We need the piece that sits between an ER32 chuck and a plain tool shank, centres the shank and grips it by friction. All positions run back from its front face.

- Nut seat: 30° to the axis, 27 mm across at the face, on a nose 5.5 mm long.
- Nut's extraction lip: groove from 5.5 to 9.1 mm, 29.2 mm across at the root.
- Chuck socket: 8° a side, 32 mm across at 12.7 mm.
- Envelope: 33 mm across, 40 mm long.
- Shank: 16 mm h6, and any size down to 15 mm, gripped evenly over at least 28 mm.

The nut pushes on the nose with up to 20 kN. The piece must open again by itself, so that a 16 mm shank slides in. Runout is at most 0.01 mm, 40 mm out. Expect coolant, fine chips and up to 15,000 rpm. We make 20,000 a year.

An even grip means that the bore must shrink in parallel, so six slots from each end alternate every 30° and leave twelve fingers joined in a zigzag. Closing from 16 to 15 mm takes 0.52 mm from each slot mouth; 1 mm slots stay open.

The end webs act as hinges. Their roots run right through the wall, so the steel must be hard throughout: 100Cr6, tempered to 50 HRC. Half-elliptical roots, 0.3 mm deep, are flattest where the webs bend most.

For runout, the piece is turned from bar, then hardened and ground as a closed ring. Slitting comes last, with a 150 mm abrasive wheel that cuts two opposite slots per pass.

The bore is 16.02 mm free. Its last 6 mm opens to 17 mm, so a small shank cannot pry on the rear webs; 32.8 mm is left to grip. Thin nickel resists the coolant.

Full thrust on a 15 mm shank makes the roots yield locally, so bore set and life there need testing.

The part in build123d (millimetres):

```python
"""Collet."""

import math
from build123d import *

LENGTH = 40
OUTER_D = 33
SHANK_D = 16
BORE_PLAY = 0.02  # F7
BORE_CHAMFER = 0.4  # the same at the rear mouth
RELIEF_D = 17
RELIEF_LENGTH = 6
RELIEF_ANGLE = 30
FACE_D = 27
NOSE_ANGLE = 30
NOSE_LENGTH = 5.5
FACE_RADIUS = 0.5
NOSE_RADIUS = 0.2
GROOVE_D = 29.2
GROOVE_WIDTH = 3.6
GROOVE_RADIUS = 0.4  # the same at the front wall
GAUGE_D = 32
GAUGE_AT = 12.7
TAPER_ANGLE = 8
TAPER_CHAMFER = 0.4
REAR_CHAMFER = 0.3
SLOTS = 12
SLOT_WIDTH = 1  # narrows by 0.52 at its mouth when the bore closes to 15
ROOT_DEPTH = 0.3  # the root is half an ellipse, flattest in its middle, where the web bends most
WHEEL_D = 150  # the slot ends follow its rim
FRONT_WEB = 1.8  # along the bore
REAR_WEB = 2.8  # along the taper
BORE_D = SHANK_D + BORE_PLAY
RIM_R = WHEEL_D / 2 - ROOT_DEPTH
SLOT_PITCH = 360 / SLOTS
GROOVE_END = NOSE_LENGTH + GROOVE_WIDTH
LAND_AT = (OUTER_D - FACE_D) / 2 / math.tan(math.radians(NOSE_ANGLE))
RELIEF_AT = LENGTH - RELIEF_LENGTH
GRIP_LENGTH = RELIEF_AT - (RELIEF_D - BORE_D) / 2 / math.tan(math.radians(RELIEF_ANGLE))


def taper_r(x):
    """Radius of the main taper, x behind the front face."""
    return GAUGE_D / 2 - (x - GAUGE_AT) * math.tan(math.radians(TAPER_ANGLE))


REAR_WHEEL_AT = FRONT_WEB + math.sqrt(WHEEL_D**2 - BORE_D**2) / 2
FRONT_WHEEL_AT = LENGTH - REAR_WEB - math.sqrt((WHEEL_D / 2) ** 2 - taper_r(LENGTH - REAR_WEB) ** 2)
CUTS = [(pair * SLOT_PITCH, wheel_at)
        for first, wheel_at in enumerate((REAR_WHEEL_AT, FRONT_WHEEL_AT))
        for pair in range(first, SLOTS // 2, 2)]

# One cut of the wheel, with its dressed rim
with BuildPart() as cut:
    with BuildSketch(Plane.XZ):
        Rectangle(RIM_R, SLOT_WIDTH, align=(Align.MIN, Align.CENTER))
        with Locations((RIM_R, 0)):
            Ellipse(ROOT_DEPTH, SLOT_WIDTH / 2)
    revolve(axis=Axis.Z)

with BuildPart() as collet:
    # Half section: bore, relief, rear face, taper, groove, land, nose, front face
    with BuildSketch() as section:
        with BuildLine():
            Polyline(
                front_mouth := (0, BORE_D / 2),
                (GRIP_LENGTH, BORE_D / 2),
                (RELIEF_AT, RELIEF_D / 2),
                rear_mouth := (LENGTH, RELIEF_D / 2),
                rear_edge := (LENGTH, taper_r(LENGTH)),
                taper_edge := (GROOVE_END, taper_r(GROOVE_END)),
                rear_root := (GROOVE_END, GROOVE_D / 2),
                front_root := (NOSE_LENGTH, GROOVE_D / 2),
                nose_edge := (NOSE_LENGTH, OUTER_D / 2),
                (LAND_AT, OUTER_D / 2),
                face_edge := (0, FACE_D / 2),
                close=True,
            )
        make_face()

        def corners(*points):
            return [section.vertices().sort_by_distance((*point, 0))[0] for point in points]

        chamfer(corners(front_mouth, rear_mouth), BORE_CHAMFER)
        chamfer(corners(rear_edge), REAR_CHAMFER)
        chamfer(corners(taper_edge), TAPER_CHAMFER)
        fillet(corners(nose_edge), NOSE_RADIUS)
        fillet(corners(front_root, rear_root), GROOVE_RADIUS)
        fillet(corners(face_edge), FACE_RADIUS)
    revolve(axis=Axis.X)

    # Six slots from each end leave twelve fingers, joined in one zigzag spring
    # Tumbling rounds their long edges, which are drawn sharp
    for angle, wheel_at in CUTS:
        with Locations(Location((wheel_at, 0, 0), (angle, 0, 0))):
            add(cut.part, mode=Mode.SUBTRACT)

result = collet.part
```
